We need the plate that carries a left-hand cassette stage and lies flat on a sorter's deck. Datum: X 0 on the cradle's centreline, positive to the right; Y runs back from the cradle's face.

Deck: M6 threads at X −24 and 40, Y 39 and 170; 5 mm pins at (40, 56) and (−24, 158), the second relieved.

On top:
- Drive housing: M4 threads in its underside at (−58, 52), (−58, 168), (−30, 90), (−30, 135); 4 mm dowels at (−58, 40), (−58, 156). It can be machined together with your plate.
- Two posts: M4 threads at X −10 and 24, Y 45 and 147.
- Circuit board: M3 screws from above at X −29 and 33, Y 58 and 74.

A 4 mm cable, its plugs already fitted, leaves downward at (−38, 40) through a grommet for a 7 mm hole; the deck is open there. The drive can put 24 N m about X into the plate. Clean room, 40 a year.

The plate joins everything to the deck and must lie flat on it, so no screw head may stand out below. I cut it from 5 mm 6061 plate, 120 × 149 mm, which surrounds all the holes, and anodise it.

The eight M4 screws for housing and posts come from below in countersinks 2.2 mm deep, which leaves 2.8 mm of straight hole. The M6 holes are 6.6 mm. At 24 N m their rows, 131 mm apart, carry 24 / 0.131 = 183 N, about 92 N a screw.

The deck's second pin is relieved, so both 5 mm holes can be round. The housing's two 4 mm dowels are not relieved. Round holes made apart would not line up well enough, so I ream these last, with the housing screwed on; the two then stay together.

The cable's plugs don't pass a 7 mm hole. A slot 4.5 mm wide therefore runs from the front edge into it, and the cable slips in sideways. The board's holes are tapped M3.

The model, in FreeCAD:

```python
"""Base plate left."""

import FreeCAD as App
import Part
from FreeCAD import Vector

CLEAR = {2.5: 2.9, 3: 3.4, 4: 4.5, 5: 5.5, 6: 6.6}
SUNK_HEAD = 2.24
DOWEL_D = 4
SIDE_X = 70
FOOT_Y = (31, 180)
BASE_X, BASE_T = -50, 5
HOUSING_SCREWS = [(58, 52), (58, 168), (30, 90), (30, 135)]
BASE_DOWELS = [(58, 40), (58, 156)]  # reamed through plate and housing screwed together, which then stay a pair
MOUNT_HOLES = [(x, y) for x in (-40, 24) for y in (39, 170)]  # M6 to the sorter's deck
DECK_PINS, DECK_PIN_D = [(-40, 56), (24, 158)], 5  # H7 for the deck's two locating pins
GROMMET_AT, GROMMET_D = (38, 40), 7
POST_X = -7
POST_YS = (45, 147)
POST_FEET = (-17, 17)
STAGE_BOARD_AT = (2, 66)
STAGE_BOARD_HOLES = [(x, y) for x in (-35, 27) for y in (-8, 8)]


def drill(spot, diameter, depth):
    return Part.makeCylinder(diameter / 2, depth, Vector(*spot, 0))


def sink(spot, hole, top):
    return Part.makeCone(top / 2, hole / 2, (top - hole) / 2, Vector(*spot, 0))


def countersink(spot, size, depth):
    return [drill(spot, CLEAR[size], depth), sink(spot, CLEAR[size], SUNK_HEAD * size)]


POST_SCREWS = [(POST_X + x, y) for y in POST_YS for x in POST_FEET]
STAGE_BOARD_SCREWS = [(STAGE_BOARD_AT[0] + x, STAGE_BOARD_AT[1] + y) for x, y in STAGE_BOARD_HOLES]


def make_base_plate_right():
    plate = Part.makeBox(SIDE_X - BASE_X, FOOT_Y[1] - FOOT_Y[0], BASE_T, Vector(BASE_X, FOOT_Y[0], 0))
    plate = plate.makeFillet(2, [e for e in plate.Edges if e.BoundBox.ZLength > BASE_T / 2])

    # the pigtail slips in from the edge, with its plugs on
    cuts = [
        drill(GROMMET_AT, GROMMET_D, BASE_T),
        Part.makeBox(4.5, 20, BASE_T, Vector(GROMMET_AT[0] - 4.5 / 2, GROMMET_AT[1] - 20, 0)),
    ]
    for spot in HOUSING_SCREWS + POST_SCREWS:
        cuts += countersink(spot, 4, BASE_T)
    for spots, diameter in ((MOUNT_HOLES, CLEAR[6]), (DECK_PINS, DECK_PIN_D), (BASE_DOWELS, DOWEL_D), (STAGE_BOARD_SCREWS, 3)):
        cuts += [drill(spot, diameter, BASE_T) for spot in spots]

    for tool in cuts:
        plate = plate.cut(tool)
    return plate.removeSplitter()


result = make_base_plate_right().mirror(Vector(0, 0, 0), Vector(1, 0, 0))
Part.show(result)
```
